This piece is the lower half of the clamp that holds one drone arm to the hub. Measure from the hub's axis and the upper face of the bottom plate.

The arm is a tube, 18 mm outside with a 1 mm wall. Its axis crosses the hub's axis 5 mm above the plate and rises outward at 8°. The tube starts 54 mm along that slope and has a 3.2 mm hole on its underside, 20 mm from the end. A motor plug, 13 × 5.2 mm, must pass out of that end.

The plate is 2 mm thick and ends 94 mm out. On the arm's line it has 4.2 mm holes at 60 and 88 mm. M3 bolts pass at the same distances, 12 mm either side. The upper half meets this one along the tube's axis. Stay within 18 mm of the arm's line.

The motor, 328 mm along the arm, lifts 11.3 N. The tube must not turn, pull out or be crushed. We need 400 a year.

A sloping half bore on a flat foot, with pegs on both sides, would need several set-ups to machine. Printed in PA12 it is one piece without tooling, which suits 400 a year.

The bore holds the tube from 54 to 114 mm. Lift then presses the tube's inner end down on the saddle with 11.3 × 214 / 60 = 40 N. Two webs, 7.5 mm thick, stand on the plate at the bolts and carry this. The barrel between them has only a 1.5 mm wall, and a 26 mm collar stiffens the mouth.

The parting face lies 0.15 mm below the axis. The bolts draw that gap shut, the halves meet, and the tube is squeezed no further.

A tapered peg, about 2.9 mm thick, enters the tube's hole and stops it turning or pulling out. A lip with a 15 mm opening sets the tube's depth and still passes the plug, whose diagonal is 14 mm. Two 4 mm pegs below, 1.8 mm long, place the saddle without standing proud of the plate.

CAD program (FreeCAD, mm):

```python
"""Root saddle."""

import FreeCAD as App
import Part
from FreeCAD import Vector

M3_CLEAR = 3.4
LEAD_IN = 0.5
SLIT = 0.3  # gap that a clamp's screws draw shut; then its halves meet, and the tube is squeezed no further
ARM_Z = 240  # where the arms' axes meet
DIHEDRAL = 8
ARM_D = 18
ARM_START = 54
PEG_D = 2.9
PEG_FROM_END = 20
PLATE_T = 2
HUB_GAP = 30
BOTTOM_Z = 233
FLOOR_Z = BOTTOM_Z + PLATE_T
TOP_Z = FLOOR_Z + HUB_GAP
ROOT_BOLTS_X, ROOT_BOLT_Y = (60, 88), 12
ROOT_WEB, ROOT_BARREL_D, ROOT_STOP = 7.5, 21, 2
SADDLE_PEG_D = 4
SADDLE_PEG_H = 1.8
COLLAR_D, COLLAR_FROM, COLLAR_TO = 26, 98, 114


def outline(points):
    """A closed outline."""
    corners = [Vector(x, y, 0) for x, y in points]
    return Part.Face(Part.makePolygon(corners + corners[:1]))


def root_web(x):
    """The round-ended web that holds a pair of bolts."""
    r, y, z = ROOT_WEB / 2, ROOT_BOLT_Y, FLOOR_Z - ARM_Z
    a, b, c, d = Vector(x + r, -y, z), Vector(x + r, y, z), Vector(x - r, y, z), Vector(x - r, -y, z)
    wire = Part.Wire([
        Part.LineSegment(a, b).toShape(),
        Part.Arc(b, Vector(x, y + r, z), c).toShape(),
        Part.LineSegment(c, d).toShape(),
        Part.Arc(d, Vector(x, -y - r, z), a).toShape(),
    ])
    return Part.Face(wire).extrude(Vector(0, 0, HUB_GAP))


def root_half(side):
    """The upper (1) or lower (-1) half of the clamp that holds an arm between the plates; the origin is where the arms' axes meet."""
    origin, x_dir = Vector(0, 0, 0), Vector(1, 0, 0)
    slope = (origin, Vector(0, 1, 0), -DIHEDRAL)
    start, bore, barrel, collar = ARM_START - ROOT_STOP, ARM_D / 2, ROOT_BARREL_D / 2, COLLAR_D / 2

    body = outline([(start, 0), (start, barrel), (COLLAR_FROM - 1, barrel), (COLLAR_FROM + 1, collar), (COLLAR_TO - 1, collar), (COLLAR_TO, collar - 1), (COLLAR_TO, 0)])
    half = body.revolve(origin, x_dir, 360).rotated(*slope)
    half = half.multiFuse([root_web(x) for x in ROOT_BOLTS_X]).removeSplitter()

    hollow = outline([(start, 0), (start, bore - 1.5), (ARM_START, bore - 1.5), (ARM_START, bore), (COLLAR_TO - LEAD_IN, bore), (COLLAR_TO, bore + LEAD_IN), (COLLAR_TO, 0)])
    half = half.cut(hollow.revolve(origin, x_dir, 360).rotated(*slope))

    inward = Vector(0, 0, -side)
    face_z = (TOP_Z if side > 0 else FLOOR_Z) - ARM_Z
    for x in ROOT_BOLTS_X:
        for y in (ROOT_BOLT_Y, -ROOT_BOLT_Y):
            at = Vector(x, y, face_z)
            half = half.cut(Part.makeCylinder(M3_CLEAR / 2, HUB_GAP, at, inward))
            half = half.cut(Part.makeCone(M3_CLEAR / 2 + LEAD_IN, M3_CLEAR / 2, LEAD_IN, at, inward))

    room = 60
    keep_z = SLIT / 2 if side > 0 else -SLIT / 2 - room
    keep = Part.makeBox(150, 2 * room, room, Vector(0, -room, keep_z))
    half = half.common(keep.rotated(*slope))

    peg = Part.makeCone(PEG_D / 2 + 0.1, PEG_D / 2 - 0.1, 2.4, Vector(ARM_START + PEG_FROM_END, 0, side * (bore + 1)), inward)
    return half.fuse(peg.rotated(*slope)).removeSplitter()


peg_z = FLOOR_Z - ARM_Z - SADDLE_PEG_H
pegs = [Part.makeCylinder(SADDLE_PEG_D / 2, SADDLE_PEG_H, Vector(x, 0, peg_z)) for x in ROOT_BOLTS_X]
saddle = root_half(-1).multiFuse(pegs).removeSplitter()
saddle = saddle.makeChamfer(LEAD_IN, [e for e in saddle.Edges if abs(e.CenterOfMass.z - peg_z) < 0.01])

result = saddle
Part.show(result)
```
